- Hangs the fixed upper end of a scissor leg from a lifting deck.
- Datum: the underside of a deck tube, 50 mm wide. The pin's axis is 40 mm below it and runs across the tube.
- The pin is 30 mm. It turns in a flanged, dry-running bush, 34 mm outside, pressed in from the leg's side. Its body reaches 20.5 mm into the lug.
- The leg's face is 6 mm from the lug. Flange and shims fill the gap.
- Load: up to 17.5 kN, up or down. The leg swings between 5 and 20 degrees.
- Both lugs of a deck must share one axis, although the weldment is only true to ±3 mm.
- Dusty hall; 80 a year.

Only a thick plate gives the bush a full seat, so the lug is 30 mm S235, flame-cut to its outline. That leaves more than 9 mm of bore beyond the bush's body.

The lower end is a 35 mm radius round the pin, with 18 mm of steel outside the 34 mm bore. When the load pulls down, the section beside the bore is 36 x 30 mm and sees 16 MPa. If the lug stands 3 mm off along the cart, the true bore leaves 15 mm on one side; that side takes 9.3 kN and sees 21 MPa, still little for S235. Toward the deck the sides spread to a 100 mm foot, which lengthens the welds and steadies the lug along the cart.

Each lug is welded on with a drilled 24 mm hole, and the two are then bored in line to 34 H7, since a bore finished earlier would move with the frame. A reamer would only follow holes that stand up to 3 mm off both along the cart and in height, 4.2 mm in all; a boring bar cuts true, and the 24 mm hole leaves it at least 0.7 mm a side. A 1 mm chamfer on the leg's side leads the bush in.

The part in build123d (millimetres):

```python
"""Pivot lug, with its bore as finished after welding.

The origin is on the pin's axis, at mid-thickness. +Y is up, with the deck tube's underside at y = 40; +Z faces the leg."""

from build123d import *

FRAME_Z = 375
FRAME = 100
FRAME_TOP = FRAME_Z + FRAME
REST_T = 10
LEAD_IN = 1
DECK_Z = FRAME_TOP + REST_T
LEG_T = 30
LEG_END_R = 35
TRACK_H = 80
HIGH_PIN_Z = DECK_Z - TRACK_H / 2
BUSH_D = 34
LUG_FOOT = 100


def rims(part, d, z):
    """The round edges of that diameter at that height."""
    return [e for e in part.edges().filter_by(GeomType.CIRCLE) if abs(2 * e.radius - d) < 0.01 and abs(e.arc_center.Z - z) < 0.01]


top = DECK_Z - HIGH_PIN_Z
with BuildPart() as p:
    with BuildSketch():
        with BuildLine():
            Polyline((LEG_END_R, 0), (LUG_FOOT / 2, top), (-LUG_FOOT / 2, top), (-LEG_END_R, 0))
            ThreePointArc((-LEG_END_R, 0), (0, -LEG_END_R), (LEG_END_R, 0))
        make_face()
        Circle(BUSH_D / 2, mode=Mode.SUBTRACT)
    extrude(amount=LEG_T / 2, both=True)
    chamfer(rims(p.part, BUSH_D, LEG_T / 2), LEAD_IN)

result = p.part
```
